Where a side cover meets a corner cover on the robot's skirt, something must stand behind the seam and hold the corner cover's edge. Please design that piece.

Take the datum on the seam line, at the floor plate's upper face and the covers' inner face. The floor plate is mild steel and its edge is flush with that inner face. The covers are 3 mm thick. Two countersunk M3 × 8 screws come in 10 mm from the seam on the corner's side, 20 and 105 mm up. The covers begin to bend inward 117 mm up. A steered wheel's lead sweeps to within 8 mm of the covers' inner face. Someone tugging at the cover can put 50 N on the upper screw. There are four seams per robot, two of each hand: 160 pieces a year.

Depth is what is scarce here: the wheel's lead passes 8 mm behind the covers. A 4 mm strip takes half of that and the screws' tips another 1 mm, which leaves 3 mm free and still gives each M3 screw eight turns of thread.

I saw it from 25 × 4 flat bar in S235, 112 mm long, and weld its foot to the floor plate. The top stops 5 mm short of the covers' bend, so the length needs no fitting. The strip stands 9.5 mm behind the side cover and 15.5 mm behind the corner cover, so it backs both edges and closes the seam.

The upper screw is the worst case: 50 N × 105 mm / 67 mm³ = 79 MPa at the foot, a third of yield. Both threads run right through, so the same strip serves either hand when turned round.

CAD program (build123d, mm):

```python
"""Seam strip. It stands behind the seam between a side cover and a corner cover, and takes the corner's screws.

The origin is the middle of its foot, on the floor plate. As drawn, the seam line lies at x = -3, the covers' inner face at y = 2, and the corner cover toward +x.
"""

from types import SimpleNamespace as Sizes
from build123d import *

PITCH = {2.5: 0.45, 3: 0.5, 4: 0.7, 5: 0.8, 6: 1, 8: 1.25, 12: 1.75}
SKIRT_Y = 320
FLOOR_Z = 50
PLATE = 8
FLOOR_TOP = FLOOR_Z + PLATE
SEAM_STRIP, SEAM_SCREW_X, SEAM_SCREW_Z = Sizes(w=25, t=4, h=112, x=332), 339, (78, 163)
LOW, HIGH = (Align.CENTER, Align.CENTER, Align.MIN), (Align.CENTER, Align.CENTER, Align.MAX)


def facing(point, way):
    """A place on a face whose z looks out along way."""
    return Plane(origin=point, z_dir=way).location


def drill(places, d, depth, above=0):
    with Locations(*[at * Pos(0, 0, above) for at in places]):
        Cylinder(d / 2, depth + above, align=HIGH, mode=Mode.SUBTRACT)


def tap(places, d, depth, blind=False, above=0):
    """Threads at their major diameter; a blind one is drilled three pitches deeper."""
    drill(places, d, depth, above)
    if blind:
        drill(places, d - PITCH[d], depth + 3 * PITCH[d])


def on_front(points, y, way=-1):
    return [facing((x, y, z), (0, way, 0)) for x, z in points]


def shifted(at, places, z=0):
    return [at * place * Pos(0, 0, z) for place in places]


SEAM_PLACE = Pos(SEAM_STRIP.x, 0, FLOOR_TOP)


def seam_screws(side, y=SKIRT_Y):
    return on_front([(SEAM_SCREW_X, z) for z in SEAM_SCREW_Z], side * y, side)


with BuildPart() as strip:
    Box(SEAM_STRIP.w, SEAM_STRIP.t, SEAM_STRIP.h, align=LOW)
    tap(shifted(SEAM_PLACE.inverse(), seam_screws(1, SEAM_STRIP.t / 2)), 3, SEAM_STRIP.t)

result = strip.part
```
